When a learner comes off our unicycle, the tail of the saddle often hits the ground first. This guard takes the blow in place of the vinyl cover. The machine weighs about 5 kg and falls many times a day, on tarmac too. 20,000 a year.

Datum: on the saddle's underside, on the centreline, where its straight tail begins; x runs rearward, z up.
- Covered tail: 58 mm radius about x = 4.8 mm. A sewn seam runs round it 44.5 mm up, rising to 53 mm at the tip, and must stay visible.
- Steel base: a face 15 mm up, with two M6 studs at x = 28 mm, 9 mm each side of the middle, reaching down to z = 1 mm. The face is the roof of a channel, 45 mm wide there and 56 mm at its mouth, with a round end about x = 24 mm. What reaches up to the face must fit inside it.
- Each stud takes a 12 mm washer and a lock nut, 8.6 mm high together. They must not touch the ground or scratch anyone.

The guard must give under a blow without cracking, so it is moulded in PP, which also scuffs without rusting or chipping.

It is a cup round the tail: a wall of about 3.5 mm and a 4 mm floor, with 0.2 mm of play to the cover at its foot. The lower outside edge is rounded to 6 mm, as it meets the ground. The wall's rim climbs toward the tip but stays about 12 mm below the seam. The walls open upward by about a degree, so the part leaves the mould and slips over the tail.

The studs hang from a face 15 mm up, while the floor lies below the saddle. A hollow boss bridges the gap: it rises to the steel and has a 4 mm top with two 6.6 mm holes. The nuts sit inside, in a pocket 16 x 34 mm open from below. They end 2.4 mm above the underside line, with the 4 mm floor below that, so they are well sunk. The hollow also avoids a thick lump of plastic.

CAD program (FreeCAD, mm):

```python
"""Rear bumper."""

from math import radians, tan

import FreeCAD as App
import Part
from FreeCAD import Vector

SADDLE_R = 195
REAR_TILT = -19
REAR_S = SADDLE_R * radians(REAR_TILT)
TAIL = (-69.5, 58, 44.5, 8.5, 20)
CHANNEL_HIGH = 15
CHANNEL_FOOT = 28
PLATE_T = 4
BOLT_Y = 9
BOLT_HOLE = 6.6
REAR_CUP = (28,)
PLATE_UNDER = CHANNEL_HIGH - PLATE_T
BUMPER_WALL, BUMPER_FLOOR, BUMPER_GAP = 3.3, 4, 0.2
REAR_EDGE = [(13, -BUMPER_FLOOR), (18.5, 32), (75, 41)]
UP = Vector(0, 0, 1)


def edges_at(shape, z):
    """The edges that lie at height z."""
    return [e for e in shape.Edges if all(abs(v.Z - z) < 1e-5 for v in e.Vertexes)]


def prism(points, direction):
    return Part.Face(Part.makePolygon([*points, points[0]])).extrude(direction)


def round_nose(x, r, bottom, top, draft):
    """A round body about x; it narrows upward by draft."""
    height = top - bottom
    centre = Vector(x, 0, bottom)
    cone = Part.makeCone(r, r - height * tan(radians(draft)), height, centre, UP)
    # the seam goes to the front, clear of the bumper
    return cone.rotated(centre, UP, 180)


def side_cut(corners, radii):
    """A prism across the saddle, from a side outline with some corners rounded."""
    body = prism([Vector(x, -100, z) for x, z in corners], Vector(0, 200, 0))
    for (x, z), r in radii:
        corner = Vector(x, 0, z)
        edge = min(body.Edges, key=lambda e: e.CenterOfMass.distanceToPoint(corner))
        body = body.makeFillet(r, [edge])
    return body


def rounded_block(x, bottom, length, width, r, height):
    """A block with round corners; its sides lean in by 1 degree."""
    inset = height * tan(radians(1))
    top = bottom + height
    a, b = length / 2, width / 2
    dx, dy = a - r, b - r
    along = prism(
        [
            Vector(x - a, -dy, bottom),
            Vector(x + a, -dy, bottom),
            Vector(x + a - inset, -dy, top),
            Vector(x - a + inset, -dy, top),
        ],
        Vector(0, 2 * dy, 0),
    )
    across = prism(
        [
            Vector(x - dx, -b, bottom),
            Vector(x - dx, b, bottom),
            Vector(x - dx, b - inset, top),
            Vector(x - dx, -b + inset, top),
        ],
        Vector(2 * dx, 0, 0),
    )
    corners = []
    for sx, sy, angle in ((1, 1, 0), (-1, 1, 90), (-1, -1, 180), (1, -1, 270)):
        centre = Vector(x + sx * dx, sy * dy, bottom)
        quarter = Part.makeCone(r, r - inset, height, centre, UP, 90)
        corners.append(quarter.rotated(centre, UP, angle))
    return along.multiFuse([across, *corners]).removeSplitter()


def nut_cup(rows, wall):
    """The cup that reaches up to the base and holds two nuts in each row; wall 0 gives its hollow."""
    cup = rounded_block(
        (rows[0] + rows[-1]) / 2,
        -1 if wall else -BUMPER_FLOOR - 1,
        rows[-1] - rows[0] + 16 + 2 * wall,
        2 * BOLT_Y + 16 + 2 * wall,
        7.9 + wall,
        CHANNEL_HIGH + 1 if wall else PLATE_UNDER + BUMPER_FLOOR + 1,
    )
    if wall:
        return cup.makeFillet(1.5, edges_at(cup, CHANNEL_HIGH))
    bolt_length = 2 * PLATE_T + 1
    bolts = [
        Part.makeCylinder(BOLT_HOLE / 2, bolt_length, Vector(x, y, PLATE_UNDER - bolt_length / 2))
        for x in rows
        for y in (-BOLT_Y, BOLT_Y)
    ]
    return cup.multiFuse(bolts)


def tongue(x0, x1):
    return rounded_block((x0 + x1) / 2, -BUMPER_FLOOR, x1 - x0, 2 * CHANNEL_FOOT, 4, BUMPER_FLOOR)


TAIL_X = REAR_S - TAIL[0]


def make_rear_bumper():
    r = TAIL[1] + BUMPER_GAP
    body = round_nose(TAIL_X, r + BUMPER_WALL, -BUMPER_FLOOR, 45, -1.2)
    body = body.makeFillet(6, edges_at(body, -BUMPER_FLOOR))
    body = body.cut(round_nose(TAIL_X, r, 0, 46, -0.8))
    body = body.common(side_cut([*REAR_EDGE, (75, -10), (13, -10)], [(REAR_EDGE[1], 13)]))
    body = body.fuse(tongue(9, 20))
    body = body.fuse(nut_cup(REAR_CUP, 2.4))
    return body.cut(nut_cup(REAR_CUP, 0)).removeSplitter()


result = make_rear_bumper()
Part.show(result)
```
